Customers bolt their grippers to this piece, at the end of a robot arm's last axis. It must present ISO 9409-1-31.5-4-M5: a 40 h8 spigot, a 20 H7 recess, four M5 on a 31.5 mm circle and a 5 H7 pin hole on the same circle.

Behind it is the reducer's output face, our datum: 58 mm across, a central pilot 20 × 3 mm, eight M3 threads on 50 mm, and a radial slot at 25 mm radius, in line with the tool's pin hole. The slot takes a 3 mm dowel, 8 mm long, half of which is pressed into our piece. The reducer's body is 63 mm across. The tool face must lie 13 mm from the datum.

A tool's socket may slide over the spigot for 6 mm, so nothing may stand in its way. The load is 8 kg with its centre 100 mm out and 50 mm off the axis, and 33 N m of peak torque. Tools are changed often, in a clean room. We build 800 a year.

Frequent tool changes wear threads and fits, so the flange is C45 steel, nickel plated against rust. It is round, so it is turned, then drilled, tapped and reamed from both faces.

The 13 mm splits into a skirt 63 mm across and 7 mm thick, and the 40 mm spigot, 6 mm high. One 20 mm bore runs right through: its back end centres on the reducer's pilot and its front end is the tool's recess.

The eight M3 screws lie outside the spigot, where a tool's socket would hit their heads. Counterbores 3.2 mm deep sink the 3 mm heads, and 3.8 mm of steel stays under them. At peak each screw has to stop 33 / 0.025 / 8 = 165 N of slip.

The dowel's hole is reamed 4 mm deep from the reducer's side and stops there, so the pin cannot walk out. The M5 threads go through, which lets chips fall out.

The model, in CadQuery:

```python
"""Tool flange."""

import math
import cadquery as cq

HAND_L = 80
LEAD_IN = 0.5
SCREW_CLEAR = 3.4
DRILL_POINT = 140
DOWEL_D, DOWEL_L = 3, 8
R6_OUT_CIRCLE = 50
R6_BODY_D = 63
R6_LENGTH = 22
J6_SEAT_X = 45
TOOL_CIRCLE, TOOL_PILOT, TOOL_RECESS, TOOL_PIN, TOOL_SKIRT_T = 31.5, 40, 20, 5, 7  # ISO 9409-1-31.5-4-M5
TOOL_SCREW = 5
TOOL_T = HAND_L - J6_SEAT_X - R6_LENGTH


def point_length(d, angle=DRILL_POINT):
    return d / 2 / math.tan(math.radians(angle / 2))


def reamed(d, depth):
    """What a reamed hole takes away below z = 0, with the drill's end under it."""
    drill = d - 0.2
    floor = depth + 1.5
    return (
        cq.Workplane("XZ")
        .polyline([
            (0, 0),
            (d / 2, 0),
            (d / 2, -depth),
            (drill / 2, -depth),
            (drill / 2, -floor),
            (0, -floor - point_length(drill)),
        ])
        .close()
        .revolve(360, (0, 0), (0, 1))
    )


# the turned flange, with every standing corner chamfered
body_r, pilot_r, recess_r = R6_BODY_D / 2, TOOL_PILOT / 2, TOOL_RECESS / 2
piece = (
    cq.Workplane("XZ")
    .polyline([
        (body_r - LEAD_IN, 0),
        (body_r, LEAD_IN),
        (body_r, TOOL_SKIRT_T - LEAD_IN),
        (body_r - LEAD_IN, TOOL_SKIRT_T),
        (pilot_r, TOOL_SKIRT_T),
        (pilot_r, TOOL_T - LEAD_IN),
        (pilot_r - LEAD_IN, TOOL_T),
        (recess_r + LEAD_IN, TOOL_T),
        (recess_r, TOOL_T - LEAD_IN),
        (recess_r, LEAD_IN),
        (recess_r + LEAD_IN, 0),
    ])
    .close()
    .revolve(360, (0, 0), (0, 1))
)

# reducer dowel: reamed from the joint's face and never right through, so that its shoulder shuts the dowel in
reducer_dowel = (
    reamed(DOWEL_D, DOWEL_L / 2)
    .rotate((0, 0, 0), (1, 0, 0), 180)
    .translate((R6_OUT_CIRCLE / 2, 0, 0))
)
piece = piece.cut(reducer_dowel)

# reducer screws: the heads are sunk, so a tool's socket may take the pilot's whole length
piece = (
    piece.copyWorkplane(cq.Workplane("XY", origin=(0, 0, TOOL_SKIRT_T)))
    .polarArray(R6_OUT_CIRCLE / 2, 22.5, 360, 8)
    .cboreHole(SCREW_CLEAR, 6, 3.2)
)

# tool screws
piece = (
    piece.copyWorkplane(cq.Workplane("XY", origin=(0, 0, TOOL_T)))
    .polarArray(TOOL_CIRCLE / 2, 45, 360, 4)
    .hole(TOOL_SCREW)
)

# tool pin
piece = piece.cut(reamed(TOOL_PIN, 6).translate((TOOL_CIRCLE / 2, 0, TOOL_T)))

result = piece
```
